Design the upper deck of a 10 inch quadcopter, on which the battery and load are strapped. Datum: centre of the craft on the deck's underside; the nose points to -y.

- It rests on eight standoffs of 5 mm diameter with M3 threads, at (±16.2, -90), (±14.3, -44.7), (±14.3, 28.8) and (±13, 97).
- The load is 42 N, and 1.7 times that in a hard climb. It lies mainly between y = -73 and 56.
- A camera tilts about an axis at y = -96.5, 11 mm below the deck. Its lens is 14.5 mm in diameter, ends 15 mm from the axis and must swing 45° up.
- Propellers of 254 mm turn about (±163, ±138), near deck height.
- Mass counts. The shop can't cut carbon fibre.

Quantity: 3,000 a year.

A flat deck with holes suits routing from sheet. Phenolic laminate is light, and 2 mm is enough.

The longest loaded span is 73.5 mm, between the middle standoffs. With 71 N spread over it, M = 71 x 73.5/8 = 652 N mm. The section there is 25 mm wide after its windows, so its modulus is 16.7 mm³ and the stress 39 MPa, before strap tension. The laminate breaks at roughly 100 MPa.

The deck is at most 41 mm wide, well clear of the propeller discs. It narrows between the middle standoffs and those at nose and tail to save mass. Eleven windows and a forked tail save more, and the inside corners are rounded for the cutter.

At 45° up the lens rises through the deck's own plane. A round notch in the nose, cut back to y = -91, lets it through while the two horns beside it still reach the front standoffs.

The part in CadQuery (millimetres):

```python
"""Top plate."""

import cadquery as cq

TOP_T = 2
M3_CLEAR = 3.2
CORNER_R, WINDOW_R = 1.6, 1.1
NOSE_POST, FRONT_POST, REAR_POST, TAIL_POST = (16.2, -90), (14.3, -44.7), (14.3, 28.8), (13, 97)
TOP_NOTCH_Y = -91
TOP_EDGE = [(9.5, -98.7), (12.5, -98.7), (20.5, -93.3), (20.5, -86), (15.8, -80.5), (15.8, -56), (19.3, -52), (19.3, 31),
            (17.2, 33.5), (16.2, 54), (14.3, 61), (14.3, 77), (18.4, 82.5), (18.4, 86), (15.6, 100.3), (10, 102), (8.5, 87), (0, 82)]
CENTRE_WINDOWS = [[(0, -65.8), (8.2, -61.8), (8.2, -56.3), (0, -53.2)], [(0, 32.3), (7.6, 37.2), (7.6, 44.7), (0, 39.8)]]
SIDE_WINDOWS = [[(3, -42.6), (10.8, -38.2), (10.3, -20.5), (3, -24.5)], [(3, -20.6), (10, -16.7), (9.6, -0.5), (3, -4.4)],
                [(3, -0.6), (8.6, 2.8), (8.3, 17.4), (3, 21)]]
NOSE_WINDOW = [(1.5, -85), (7.8, -87), (8.9, -79.5), (1.5, -68.5)]
TAIL_WINDOW = [(0, 51), (7.3, 56), (4.6, 71.5), (0, 74)]


def both_sides(*points):
    return [(side * x, y) for x, y in points for side in (1, -1)]


def mirrored(half):
    """A whole outline from its right half."""
    return half + other_side([p for p in half if p[0]])


def other_side(points):
    return [(-x, y) for x, y in reversed(points)]


POSTS = both_sides(NOSE_POST, FRONT_POST, REAR_POST, TAIL_POST)


def rounded(points, radius):
    """A polygon with all its corners rounded, as thick as the plate."""
    return cq.Workplane("XY").polyline(points).close().extrude(TOP_T).edges("|Z").fillet(radius)


def deck(half, notch_y):
    """A deck, with the round notch for the camera between its edge's first points."""
    edge = mirrored(half)
    return (
        cq.Workplane("XY")
        .polyline(edge)
        .threePointArc((0, notch_y), edge[0])
        .close()
        .extrude(TOP_T)
        .edges("|Z")
        .fillet(CORNER_R)
    )


def top_windows():
    return [mirrored(w) for w in CENTRE_WINDOWS] + SIDE_WINDOWS + [other_side(w) for w in SIDE_WINDOWS]


plate = deck(TOP_EDGE, TOP_NOTCH_Y)
for window in top_windows() + [NOSE_WINDOW, other_side(NOSE_WINDOW), mirrored(TAIL_WINDOW)]:
    plate = plate.cut(rounded(window, WINDOW_R))

result = plate.faces(">Z").workplane(origin=(0, 0, TOP_T)).pushPoints(POSTS).hole(M3_CLEAR)
```
